Inside a robot's wrist, a mitre gear turns the drive through 90° and a spur train carries it on. You design the shaft between them, with its spur teeth. Peak torque is 36.5 N m, both ways, in grease.

Along its axis, from the mitre gears' apex:
- another shaft, 15 mm across, crosses at 0;
- the mitre gear and its shims fill 24 to 45 mm; its 15 mm bore is splined (module 0.5, 28 teeth) in front, with a plain pilot behind, from 34 to 44.5 mm;
- ball bearing 6302 (15 × 42 × 13) at 45 to 58 mm, then a 35 mm passage to 84 mm;
- a parallel gear, 88 mm across and 66 mm away, at 92 to 104 mm;
- the mating gear: 36 teeth, module 2, 20°, 66 mm away, at 107 to 119 mm;
- a 20 mm needle bearing without an inner ring at 124 to 136 mm.

The housing's wall is 33.7 mm from the axis. 400 a year, without tooth grinding.

At 66 mm centres, module 2 gives 66 teeth in all, so this gear has 30. Its 64 mm tip clears the wall by 1.7 mm. The peak tooth force is 36.5 / 0.030 = 1,217 N.

Teeth and shaft are one piece of 16MnCr5, turned, hobbed, case-hardened and ground on the journals. That saves a joint, and the needle bearing needs a hard race on the shaft anyway. The teeth stay as hobbed.

The gear sits between its bearings. Behind it the shaft is 22 mm, which passes the neighbouring gear with 11 mm to spare and forms the ball bearing's shoulder. In front, a 20 mm journal runs to 135.5 mm.

The mitre end is 15.011 mm, a press fit in the bearing and a light one in the gear's pilot. The spline runs from 20 to 34.5 mm, then a 12.7 mm neck lets the hob run out. Twist alone makes 91 MPa there. A circlip groove in front of the shims holds the mitre gear.

CAD program (CadQuery, mm):

```python
"""B cross pinion."""

import math
import cadquery as cq


def polar(r, angle):
    return r * math.cos(math.radians(angle)), r * math.sin(math.radians(angle))


B6302_BORE, B6302_WIDTH = 15, 13
HK2012_WIDTH = 12  # drawn-cup needle bearing
CIRCLIP_GROOVE, CIRCLIP_THICK = 14.3, 1  # DIN 471, for a 15 shaft
SPLINE_MODULE = 0.5
SPLINE_PLAY = 0.04
SPLINE_PILOT = 11
HOB_RUNOUT = 6.5
MODULE = 2
FACE = 12
MITRE_FRONT = 24
MITRE_BACK = 45
SHAFT_TIP = 20
B_PINION_TEETH = 30
B_PLANE = 107
GEAR_RIM = 124
BACKLASH = 0.12


def half_tooth(module, teeth, r, backlash=BACKLASH):
    """Half the angle, in degrees, that a 20 degree involute tooth takes up at radius r."""
    base = module * teeth / 2 * math.cos(math.radians(20))
    involute = lambda a: math.tan(a) - a
    return math.degrees((math.pi * module / 2 - backlash) / (module * teeth) + involute(math.radians(20)) - involute(math.acos(min(base / r, 1))))


def tooth_gaps(module, teeth, start, end, backlash=BACKLASH):
    """The gaps between spur teeth along z; one tooth points to +x."""
    pitch = module * teeth / 2
    root, tip = pitch - 1.25 * module, pitch + 1.2 * module
    foot = pitch * math.cos(math.radians(20))
    gaps = cq.Workplane("XY", origin=(0, 0, start))
    for k in range(teeth):
        middle = 360 * (k + 0.5) / teeth
        left, right = (
            [polar(r, middle + hand * (180 / teeth - half_tooth(module, teeth, r, backlash))) for r in (root, foot, pitch, tip)]
            for hand in (1, -1)
        )
        gaps = (
            gaps.moveTo(*left[0])
            .lineTo(*left[1])
            .threePointArc(left[2], left[3])
            .lineTo(*right[3])
            .threePointArc(right[2], right[1])
            .lineTo(*right[0])
            .close()
        )
    return gaps.extrude(end - start)


def ring(bore, start, end):
    return cq.Workplane("XY", origin=(0, 0, start)).circle(bore / 2 + 3).circle(bore / 2).extrude(end - start)


CROSS_SEAT = B6302_BORE + 0.011  # m5: a press in the bearing, and a light one in the mitre gear's pilot
SPLINE_D = 15
SPLINE_TEETH = round(SPLINE_D / SPLINE_MODULE) - 2
SPLINE_END = MITRE_BACK - SPLINE_PILOT + 0.5  # 0.5 into the pilot of the mitre gear

# A pinion cut on its shaft, between a ball bearing behind the mitre gear and a needle bearing in the gear cover
seat, journal, tip = CROSS_SEAT / 2, 20 / 2, MODULE * (B_PINION_TEETH + 2) / 2
shoulder, end = MITRE_BACK + B6302_WIDTH, GEAR_RIM + HK2012_WIDTH - 0.5
chamfer = 0.5

result = (
    cq.Workplane("XZ")
    .polyline([
        (0, SHAFT_TIP),
        (seat - chamfer, SHAFT_TIP),
        (seat, SHAFT_TIP + chamfer),
        (seat, shoulder),
        (11, shoulder),
        (11, B_PLANE),
        (tip - chamfer, B_PLANE),
        (tip, B_PLANE + chamfer),
        (tip, B_PLANE + FACE - chamfer),
        (tip - chamfer, B_PLANE + FACE),
        (journal, B_PLANE + FACE),
        (journal, end - chamfer),
        (journal - chamfer, end),
        (0, end),
    ])
    .close()
    .revolve(360, (0, 0), (0, 1))
)

# The circlip's groove, and a neck behind the spline, in which the hob runs out
result = result.cut(ring(CIRCLIP_GROOVE, MITRE_FRONT - CIRCLIP_THICK - 0.1, MITRE_FRONT))
result = result.cut(ring(SPLINE_D - 4.6 * SPLINE_MODULE, SPLINE_END, SPLINE_END + HOB_RUNOUT))

result = result.cut(tooth_gaps(SPLINE_MODULE, SPLINE_TEETH, SHAFT_TIP, SPLINE_END, SPLINE_PLAY))
result = result.cut(tooth_gaps(MODULE, B_PINION_TEETH, B_PLANE, B_PLANE + FACE))
```
